A table stand holds a patient's forearm and a powered glove, with the hand reaching out over its front. This part closes the stand's open underside and keeps it from tipping. 120 a year.

Datum: x runs backward from the stand's origin, y across.

- 1 kg on the fingertips, 140 mm ahead of the front feet, and 1 kg of hand and glove, 50 mm ahead, must not tip the stand: 1.9 Nm.
- The egg-shaped opening runs from x = -135 to 191 and is 188 mm wide at its mouth, drawing in slightly upward.
- Four pillars with M4 threads stand on its top at (-60, ±52) and (90, ±62); the screws come from below.
- Four adhesive feet, 20 mm wide and only 3 mm high, sit below at (-95, ±32) and (125, ±55).
- An earth wire with an M4 ring terminal joins it at (-85, 0).
- Floors are mopped and tables wiped with disinfectant.

The part has to be heavy, low and far back, so it is one steel plate that fills the opening. At 4.76 mm thick and 320 x 185 mm it weighs about 1.7 kg. Its centre lies some 125 mm behind the front feet, which gives 1.7 x 9.81 x 0.125 = 2.1 Nm against the 1.9 Nm asked.

S235 is cheap and heavy, and an egg outline costs a laser no more than a rectangle. Zinc plating keeps off rust from wet cleaning and leaves a surface that conducts for the earth wire.

The four screw holes are countersunk from below, because button heads would take up most of the 3 mm under the plate. The cone is 2.2 mm deep and leaves about 2.5 mm of steel under the head. The earth screw needs no nut: it reaches 4.4 mm into the plate, about six turns of M4 thread.

The model, in FreeCAD:

```python
"""Ballast plate."""

import math
import FreeCAD as App
import Part
from FreeCAD import Vector

CLEAR = {2: 2.4, 2.5: 2.9, 3: 3.4, 4: 4.5, 5: 5.5}  # clearance holes, by thread
FOOT_H = 3
DOME = [(FOOT_H, -138, 195, 97, 0.08), (24, -138, 182, 95, 0.05), (48, -136, 156, 88, 0), (72, -130, 118, 77, -0.06), (96, -116, 66, 60, -0.1)]  # z, nose, tail, half width, skew
HOUSING_WALL = 3
BALLAST_T = 4.76
BALLAST_SCREWS = [(-60, 52), (-60, -52), (90, 62), (90, -62)]
EARTH_AT = (-85, 0)


def drill(place, d, depth):
    """A flat-bottomed hole down from a place."""
    return Part.makeCylinder(d / 2, depth, place - Vector(0, 0, depth))


def countersink(place, d, depth):
    """For an ISO 10642 screw whose head is flush with the place, going up from it."""
    r, head_r = CLEAR[d] / 2, 1.12 * d
    head = Part.makeCone(head_r, r, head_r - r, place)
    return Part.makeCylinder(r, depth, place).fuse(head)


def egg(z, nose, tail, half, skew):
    """The support's outline at one height."""
    points = []
    for k in range(24):
        c, s = math.cos(k * math.pi / 12), math.sin(k * math.pi / 12)
        points.append(Vector((nose + tail) / 2 + (tail - nose) / 2 * c, half * s * (1 + skew * c), z))
    curve = Part.BSplineCurve()
    curve.interpolate(Points=points, PeriodicFlag=True, Parameters=[float(k) for k in range(25)])
    return Part.Wire([curve.toShape()])


def ballast_outline():
    _, nose, tail, half, skew = DOME[0]
    return egg(0, nose + HOUSING_WALL + 2.5, tail - HOUSING_WALL - 4.5, half - HOUSING_WALL - 1.5, skew)


plate = Part.Face(ballast_outline()).extrude(Vector(0, 0, BALLAST_T))
for at in BALLAST_SCREWS:
    plate = plate.cut(countersink(Vector(*at, 0), 4, BALLAST_T))
plate = plate.cut(drill(Vector(*EARTH_AT, BALLAST_T), 4, BALLAST_T))

result = plate.removeSplitter()
Part.show(result)
```
